This part takes the torque of a micro servo, 0.177 N m at stall, into a sheet yoke without play, in a joint that reverses at every step of a walking robot. The servo's spline has 21 teeth, 4.8 mm over the tips and 4.4 mm at the root, ends at z = 22.8 mm and has an M2 thread in its end; the yoke's leg lies between z = 20 and 21, with a 7.4 mm fork round the shaft and 2.2 mm holes at x = 6.5 and 12, a cover plate with the same two holes and a 7.1 mm bore lies between z = 23 and 24, and 2.2 mm pins pass through both at x = 12, y = ±4. Yearly need: 3,300.

A fine spline, pegs and a screw seat in one small piece call for moulding, and 3,300 a year justifies a simple two-part mould. Acetal is tough and takes a press fit well.

A 2 mm arm fills the space between yoke and plate. It is 5.4 mm wide, so it passes between the two pins with 0.2 mm each side, and the pins needn't carry torque. Two pegs do that. On the yoke's side they are 2.28 mm in 2.2 mm holes, so there is no play. Each takes 0.177 / 0.0055 = 32 N, or 8 MPa in shear. On the plate's side they are 2.0 mm and only locate it, so the plate drops on. All pegs have 0.2 mm lead-ins.

The 6.9 mm hub grips 2.8 mm of spline. Above the spline's end a 0.8 mm floor takes the M2 screw's clamp, with the head in a 4.4 mm recess.

CAD program (build123d, mm):

```python
"""Horn. Two pegs on each face of its arm key it to the yoke and clock the plate; the two pins through yoke and plate only close the sandwich."""

import math
from build123d import *

SHEET = 1
HOLE = 2.2
SPLINE_D, SPLINE_ROOT, SPLINE_TEETH, SPLINE_TOP = 4.8, 4.4, 21, 22.8  # 21-tooth micro servo spline, M2 in its end
YOKE_HORN = 21
HORN_ROW = 12  # the outer peg, in line with the two pins
HORN_T, HORN_W, HORN_REACH, HORN_DISC, HORN_R = 2, 5.4, 15, 9, 2
HUB_D, HUB_TOP, HUB_CAP, HUB_RECESS = 6.9, 24.6, 0.8, 4.4
HORN_PEGS = [(6.5, 0), (HORN_ROW, 0)]
PEG_TIGHT, PEG_PLAY, PEG_LEAD = 0.08, 0.2, 0.2  # the horn's pegs are tight in the yoke and free in the plate
PLATE_Z = YOKE_HORN + HORN_T


def spline():
    with BuildSketch() as teeth:
        radii = [SPLINE_D / 2, SPLINE_ROOT / 2] * SPLINE_TEETH
        Polygon(*[(r * math.cos(k * math.pi / SPLINE_TEETH), r * math.sin(k * math.pi / SPLINE_TEETH)) for k, r in enumerate(radii)], align=None)
    return teeth.sketch


hub = YOKE_HORN - SHEET
with BuildPart() as horn:
    with BuildSketch(Plane.XY.offset(YOKE_HORN)) as arm:
        Circle(HORN_DISC / 2)
        with Locations((HORN_REACH / 2, 0)):
            RectangleRounded(HORN_REACH, HORN_W, HORN_R)
        fillet([v for v in arm.vertices() if 0 < v.X < HORN_DISC / 2], HORN_R)
    extrude(amount=HORN_T)
    for foot, d in ((hub, HOLE + PEG_TIGHT), (PLATE_Z, HOLE - PEG_PLAY)):
        with BuildSketch(Plane.XY.offset(foot)), Locations(*HORN_PEGS):
            Circle(d / 2)
        extrude(amount=SHEET)
    chamfer(horn.edges().group_by(Axis.Z)[0] + horn.edges().group_by(Axis.Z)[-1], PEG_LEAD)
    with BuildSketch(Plane.XY.offset(hub)):
        Circle(HUB_D / 2)
    extrude(amount=HUB_TOP - hub)
    chamfer(horn.edges().filter_by(GeomType.CIRCLE).filter_by(lambda e: abs(e.radius - HUB_D / 2) < 0.01 and not YOKE_HORN - 0.01 < e.center().Z < PLATE_Z + 0.01), 0.3)
    extrude(Pos(0, 0, hub) * spline(), amount=SPLINE_TOP - hub, mode=Mode.SUBTRACT)
    with Locations((0, 0, HUB_TOP)):
        CounterBoreHole(HOLE / 2, HUB_RECESS / 2, HUB_TOP - SPLINE_TOP - HUB_CAP)

result = horn.part
```
